A hinged clamp holds a drone's folding arm in a half-round cradle. Two pads inside the clamp must take up the play and keep the joint from rattling.

Datum: arm axis; x along the arm, y toward the middle of the clamp; mm.

- Arm: round, 56.9 diameter.
- Clamp: bore 64 at its middle, opening at 3° to the axis toward each end (65.4 at x ±13), 26 long in x, reaching from y 3 outward.
- An M8 stop screw enters along y at z 0. It sets the final position, so the pads never carry the flight load alone.
- One pad lies on each side of the screw; both are the same part.
- Together they press the arm toward −y with about 500 N when the clamp is shut.
- Vibration, rain, sun and crop chemicals, up to 40 °C.
- 32,000 a year.

The gap between arm and clamp is 32 − 28.45 = 3.55 mm at the middle. A plain pad filling it would be very stiff, and small errors in the bore would change the force greatly. I use ribs instead, which can bulge sideways.

Each pad has a back, 1.5 mm thick at the middle and 2.08 mm at the ends, glued into the clamp's bore, and four ribs, 3 mm wide, running along the arm. The ribs reach in to a radius of 27.7 mm, so closing the clamp squeezes them by 0.75 mm of their 2.8 mm height, all along the pad. The resulting force still has to be measured.

The outside of the back flares with the bore: the bore opens by 11 × tan 3° = 0.58 mm in radius at the pad's ends. With a straight back, glued down to the bore, the ribs there would be squeezed by only 0.17 mm. So the back opens at the same 3°, from radius 32 at the middle to 32.58 at both ends, while its inside and the ribs stay straight, the ribs at 27.7.

The pad starts 5.5 mm from the middle, which leaves the M8 screw free. It is 22 mm long in a 26 mm clamp, so its ends stay inside. The shape is symmetric along the arm, and one mould therefore serves both sides.

Pressed EPDM suits rain and sun; the crop chemicals need a soak test.

The model, in CadQuery:

```python
"""Gate liner. The ribs of two pads press the arm into its cradle with about 500 N; the set screw between them is run in until it touches, and is the solid stop"""

import math
import cadquery as cq

FORGE_DRAFT = 3
SOCKET_R = 28.5
LATCH_HALF = 13
GATE_BORE = 64
LINER_BACK = 1.5
LINER_SQUEEZE = 0.8

back = GATE_BORE / 2 - LINER_BACK
half = LATCH_HALF - 2
flare = half * math.tan(math.radians(FORGE_DRAFT))

liner = (
    cq.Workplane("XY")
    .polyline([
        (-half, back),
        (half, back),
        (half, GATE_BORE / 2 + flare),  # flares with the gate's forged bore
        (0, GATE_BORE / 2),
        (-half, GATE_BORE / 2 + flare),
    ])
    .close()
    .revolve(360, (0, 0, 0), (1, 0, 0))
)
liner = liner.intersect(
    cq.Workplane("XY")
    .box(2 * LATCH_HALF, 30, 34.5, centered=(True, False, False))
    .translate((0, 10, 5.5))
)

rib_start, rib_end = SOCKET_R - LINER_SQUEEZE, back + 1
ribs = (
    cq.Workplane("YZ")
    .polarArray((rib_start + rib_end) / 2, 17, 36, 4)
    .rect(rib_end - rib_start, 3)
    .extrude(half, both=True)
    .edges("|X")
    .fillet(0.8)
)

result = liner.union(ribs)
```
